Inside a hollow beam runs a rail carriage. Outside hangs a dispensing head. You are designing what joins them, past the beam's cover.

Distances are forward from the carriage's face, heights from mid-beam.
- Carriage: M5 threads 50 apart, at heights 1 and -31.
- Beam: inside height ±50. Cover: 36 to 39 forward, from -35.4 to 34.6 high.
- Head: a flat plate 42 forward, with M5 screws 72 x 87 apart about mid-beam and two 5 mm dowels 40 apart at height -43.5.
- Belt: 15 wide, 5 mm pitch, centred at height 16. Its toothed side faces the carriage, 12 forward. The clamp plate has M4 screws 28 x 30 apart.
- Switch flag: two M3 screws 12 apart, at height 41, 6 forward.

It carries 15 kg with a tipping moment of 20 N m, and the belt pulls 149 N. 150 a year.

The load has to get round the cover, so the saddle is a plate with two ears, one above the cover and one below. All its faces must agree, so I mill it from one block of 6061.

The plate is 12 thick, which brings its front to the belt. Grooves for the belt's teeth are cut straight into it, 18 across the 90 mm width, and the clamp screws go in beside them. The carriage screws are sunk 5, so their heads lie flush beside the belt clamp.

The ears are 11 thick and reach 30 forward of the plate. They span ±38 to ±49, which leaves at least 2.6 to the cover and 1 to the beam. The threads for the head screws run 12 deep into their ends. The 20 N m becomes 230 N on each pair, 87 apart, so the threads are lightly loaded.

A notch 24 wide in the upper ear, down to height 41, seats the flag.

The part in CadQuery (millimetres):

```python
"""X saddle. The origin lies at mid-beam on the cover's rear face, 36 forward of the carriage's face; forward is -y, and heights are z."""

import math
import cadquery as cq

PITCH = {3: 0.5, 5: 0.8}
TAP_DRILL = {3: 2.5, 5: 4.2}
CLEARANCE = {5: 5.5}  # ISO 273, medium
COUNTERBORE = {5: 9.5}
DRILL_POINT = 118
PRESS = 0.02  # taken off a hole that a dowel is pressed into
PIN, PIN_L = 5, 14  # ISO 2338 dowels of the gantry and head
PIN_TIGHT = PIN - PRESS
BELT_PITCH = 5
GROOVE_W, GROOVE_D = 3.2, 2.3  # in the saddles
X_BELT = 15
CLAMP_HOLES = (28, 30)
FLAG_W = 20
FLAG_HOLES = 12
FLAG_END = 6
RAIL20_H = 30
BLOCK20_HOLES = (50, 32)
BEAM_D = 74
BEAM_BACK = 8
BEAM_IN = BEAM_D - BEAM_BACK
X_RAIL_AT = (-48, -15)
X_SADDLE_W, X_SADDLE_H, X_SADDLE_T, EAR, EAR_OUT, EAR_HOLES = 90, 98, 12, 11, 6, (72, 87)
X_SADDLE_BACK = BEAM_IN - RAIL20_H
X_SADDLE_FACE = X_SADDLE_BACK - X_SADDLE_T
X_BELT_Z = 16
X_FLAG_Z = 41
EAR_PINS = 40


def pair(pitch, at=(0, 0)):
    """Two points side by side."""
    return [(at[0] + s * pitch / 2, at[1]) for s in (-1, 1)]


def stack(pitch, at=(0, 0)):
    """Two points, one beyond the other."""
    return [(at[0], at[1] + s * pitch / 2) for s in (-1, 1)]


def corners(across, along, at=(0, 0)):
    return [p for q in stack(along, at) for p in pair(across, q)]


X_BLOCK_SCREWS = corners(*BLOCK20_HOLES, (0, X_RAIL_AT[1]))


def drill(places, d, depth, pilot, pilot_depth):
    """Blind holes of diameter d, each over a deeper pilot that ends in the drill's point."""
    r = pilot / 2
    tip = pilot_depth + r / math.tan(math.radians(DRILL_POINT / 2))
    tool = (
        cq.Workplane("XZ")
        .polyline([(0, 0), (d / 2, 0), (d / 2, -depth), (r, -depth), (r, -pilot_depth), (0, -tip)])
        .close()
        .revolve(360, (0, 0), (0, 1))
        .val()
    )
    return places.eachpoint(lambda loc: tool.moved(loc), True)


def tap(places, size, depth):
    """A blind thread, drilled three pitches deeper."""
    return drill(places, size, depth, TAP_DRILL[size], depth + 3 * PITCH[size])


def ream(places, d):
    """A blind hole for half a dowel, drilled 0.2 under and 2 deeper."""
    return drill(places, d, PIN_L / 2 + 1, PIN - 0.2, PIN_L / 2 + 3)


def belt_teeth(length):
    return [(k + 0.5) * BELT_PITCH - length / 2 for k in range(length // BELT_PITCH)]


def make_x_saddle():
    ears = cq.Workplane("XZ", origin=(0, -EAR_OUT, 0))
    face = cq.Workplane("XZ", origin=(0, X_SADDLE_FACE, 0))
    front = cq.Workplane("XY", origin=(0, -EAR_OUT, 0))
    seat = cq.Workplane("XY", origin=(0, -EAR_OUT, X_FLAG_Z))

    part = front.box(X_SADDLE_W, X_SADDLE_BACK + EAR_OUT, X_SADDLE_H, centered=(True, False, True))
    # the cover passes between the ears
    part = part.cut(
        cq.Workplane("XY", origin=(0, -EAR_OUT, 0))
        .box(X_SADDLE_W, X_SADDLE_FACE + EAR_OUT, X_SADDLE_H - 2 * EAR, centered=(True, False, True))
    )
    # seat of the flag
    part = part.cut(
        seat.box(FLAG_W + 4, X_SADDLE_BACK + EAR_OUT, X_SADDLE_H - X_FLAG_Z, centered=(True, False, False))
    )

    part = part.cut(tap(ears.pushPoints(corners(*EAR_HOLES)), 5, 12))
    part = part.cut(ream(ears.pushPoints(pair(EAR_PINS, (0, -EAR_HOLES[1] / 2))), PIN_TIGHT))
    part = (
        part.copyWorkplane(face)
        .pushPoints(X_BLOCK_SCREWS)
        .cboreHole(CLEARANCE[5], COUNTERBORE[5], 5, X_SADDLE_T)
    )
    part = part.cut(
        cq.Workplane("XZ", origin=(0, X_SADDLE_FACE, 0))
        .pushPoints([(x, X_BELT_Z) for x in belt_teeth(X_SADDLE_W)])
        .slot2D(X_BELT + GROOVE_W, GROOVE_W, 90)
        .extrude(-GROOVE_D)
    )
    part = (
        part.copyWorkplane(cq.Workplane("XZ", origin=(0, X_SADDLE_FACE, 0)))
        .pushPoints(corners(*CLAMP_HOLES, (0, X_BELT_Z)))
        .hole(4, X_SADDLE_T)
    )
    flag = cq.Workplane("XY", origin=(0, 0, X_FLAG_Z))
    return part.cut(tap(flag.pushPoints(pair(FLAG_HOLES, (0, X_SADDLE_FACE + FLAG_END))), 3, 6))


result = make_x_saddle()
```
